A toy robot looks out through this dark window: six yellow lights must shine through it, and an infrared receiver behind it must see a 38 kHz handset, while the rest of the inside stays hidden. It goes from behind into the rebate of a frame, 47.8 mm wide and 28.1 mm high over all, whose front lip, seen from the front, is 0.7 mm wide at the middle of the lower edge and 0.9 mm at the ends, and has its inner face 0.6 mm under the helmet's surface; an eye mask, out of which six light pipes stand by 0.05 mm, closes the space at 2.8 mm under that surface, which is a rounded form 55 mm wide and 29 mm deep in front of the ears at eye height. The robot weighs 230 g and may fall on its face from 1 m, with 2.3 J, and 100,000 windows are needed a year.

The window must pass yellow light and infrared and take a blow, which points to tinted polycarbonate. It is moulded in a polished tool.

Both faces follow the helmet's surface, at depths of 0.65 and 2.7 mm. The window is therefore 2.05 mm thick all over, and bends the light evenly. It fills the space between lip and mask except for 0.05 mm in front and 0.1 mm behind, or 0.05 mm at the light pipes. A blow on it meets the pipes first and, 0.05 mm further on, the mask, with little room for the window to flex.

Its outline is 0.1 mm smaller than the rebate all round. Seen from the front, the lip overlaps it by 0.6 mm at the middle of the lower edge and by 0.8 mm at the ends, so it can't come out forwards and needs no clip or glue. The gate lies at one end, where the frame covers its scar.

The model, in build123d:

```python
"""Visor, in its place on the robot: x across from the middle, y to the back from the ears, z up from the floor."""

import math
from functools import cache
from build123d import *

DRAFT = 0.7  # degrees, on posts, ribs and pockets
LEAN = 1.2  # degrees, on the flanks of sculpted bodies
PLAY = 0.1
HEAD = ((101, 17.6, 18, 17.6, 2, 2), (104, 18, 19.5, 18, 2, 2), (106, 19, 22, 19.4, 2, 2), (110, 22.3, 26, 23, 2.1, 2.1), (114, 25, 28, 25.3, 2.2, 2.1),
        (119, 27, 29, 27, 2.2, 2.1), (127, 27.8, 29, 28, 2.2, 2.1), (136, 26.6, 27, 26.8, 2.2, 2.1), (144, 23.4, 23, 23.5, 2.2, 2.1),
        (149, 19.9, 19.3, 20, 2.2, 2.1), (153, 15.8, 15, 15.8, 2.1, 2.1), (156, 11.2, 10.5, 11.2, 2, 2), (158, 6, 5.6, 6, 2, 2), (158.6, 2, 2, 2, 2, 2))
VISOR = ((0, 141.9), (8, 141.2), (15, 139.3), (20.5, 136), (24, 131), (25, 124.5), (24.2, 118.3), (21.3, 113.5), (16, 111.6), (10, 112.6), (5, 113.9), (0, 114.3))
RIM_W = 1.9
RIM_LIP = 0.8
VISOR_IN = (0.65, 2.7)  # depths under the helmet's face


def tan(degrees):
    return math.tan(math.radians(degrees))


def polar(radius, degrees, about=(0, 0)):
    return (about[0] + radius * math.cos(math.radians(degrees)), about[1] + radius * math.sin(math.radians(degrees)))


def both_sides(half):
    """A whole line from its right half, which starts on the middle."""
    return [(-x, z) for x, z in half[::-1] if x] + list(half)


def slab(at, outline, start, end, draft=DRAFT):
    """An outline, drawn at start, that narrows toward end."""
    face = outline if outline.normal_at().Z > 0 else -outline
    way = (0, 0, abs(end - start))
    body = Solid.extrude_taper(face, way, draft) if draft else Solid.extrude(face, way)
    return at.offset(start) * (body if end > start else body.mirror(Plane.XY))


def polygon(corners, radius=0):
    with BuildSketch() as outline:
        with BuildLine():
            Polyline(*corners, close=True)
        make_face()
        if radius:
            fillet(outline.vertices(), radius)
    return outline.sketch.face()


def box(x0, x1, y0, y1, radius=0):
    return polygon([(x0, y0), (x1, y0), (x1, y1), (x0, y1)], radius)


def beside(points, by, closed=False):
    """The points, moved to the left of their line."""
    count, out = len(points), []
    for k, point in enumerate(points):
        before, after = (points[k - 1], points[(k + 1) % count]) if closed else (points[max(k - 1, 0)], points[min(k + 1, count - 1)])
        way = (Vector(after) - Vector(before)).normalized()
        out.append((point[0] - by * way.Y, point[1] + by * way.X))
    return out


def beyond(at):
    """All that lies on the side to which the frame looks."""
    return slab(at, box(-250, 250, -250, 250), 0, 250, 0)


def even(rows, count):
    """Rows at even steps, on curves that pass through the given ones and never overshoot them."""
    steps = [math.hypot(b[0] - a[0], max(abs(v - u) for u, v in zip(a[1:5], b[1:5]))) for a, b in zip(rows, rows[1:])]
    rates = [[(v - u) / h for u, v in zip(a, b)] for a, b, h in zip(rows, rows[1:], steps)]
    slopes = [rates[0], *([2 * p * q / (p + q) if p * q > 0 else 0 for p, q in zip(a, b)] for a, b in zip(rates, rates[1:])), rates[-1]]
    out = []
    for i in range(count):
        s, k = i * sum(steps) / (count - 1), 0
        while k < len(steps) - 1 and s > steps[k]:
            s, k = s - steps[k], k + 1
        t, h = s / steps[k], steps[k]
        out.append([(1 + 2 * t) * (1 - t) ** 2 * a + t * (1 - t) ** 2 * h * p + t * t * (3 - 2 * t) * b + t * t * (t - 1) * h * q
                    for a, b, p, q in zip(rows[k], rows[k + 1], slopes[k], slopes[k + 1])])
    return out


def closed_curve(points):
    return Wire([Edge.make_spline(points, periodic=True, parameters=list(range(len(points) + 1)))])


def ring(z, left, right, front, back, middle, *fullness, count=36):
    """Points round one section: four quarters of superellipses, each with its draft."""
    points = []
    for k in range(count):
        c, s = polar(1, 360 * ((k + 0.5) / count + 1 / 6))
        n = fullness[(0 if c > 0 else 1) if s > 0 else (3 if c > 0 else 2)]
        r = (abs(c) ** n + abs(s) ** n) ** (-1 / n)
        a, b = right if c > 0 else left, back if s > 0 else front
        points.append(Vector(c * r * (a - tan(LEAN) * abs(s * r) * b), middle + s * r * (b - tan(LEAN) * abs(c * r) * a), z))
    return points


@cache
def sculpted(rows, inset, count=24):
    """A smooth body along Z through rows (z, left, right, front, back, middle, four fullnesses), or the one that lies inset under its face."""
    rings, wires = [ring(*row) for row in even(rows, count)], []
    for i, points in enumerate(rings):
        below, above, sunk = rings[max(i - 1, 0)], rings[min(i + 1, count - 1)], []
        for k, point in enumerate(points):
            out = (points[(k + 1) % len(points)] - points[k - 1]).cross(above[k] - below[k]).normalized()
            sunk.append(point - out * inset)
        if i in (0, count - 1):
            height = sum(p.Z for p in sunk) / len(sunk)
            sunk = [Vector(p.X, p.Y, height) for p in sunk]
        wires.append(closed_curve(sunk))
    return Solid.make_loft(wires)


def upright(rows, inset=0, count=24):
    return sculpted(tuple((z, half, half, front, back, 0, m, m, n, n) for z, half, front, back, n, m in rows), inset, count)


@cache
def visor_prism(grow):
    """The visor's outline, grown, drawn through the helmet's front with draft."""
    line = both_sides(VISOR[:-1]) + [VISOR[-1]]
    ends = [(y, beside(line, grow + (y + 16) * tan(1), closed=True)) for y in (-40, 2)]
    return Solid.make_loft([closed_curve([(x, y, z) for x, z in points]) for y, points in ends], ruled=True)


with BuildPart() as visor:
    add(upright(HEAD, VISOR_IN[0]) & visor_prism(RIM_LIP - RIM_W - PLAY))
    add(upright(HEAD, VISOR_IN[1]), mode=Mode.SUBTRACT)
    add(beyond(Plane.XZ.offset(11.5)), mode=Mode.INTERSECT)

result = visor.part
```
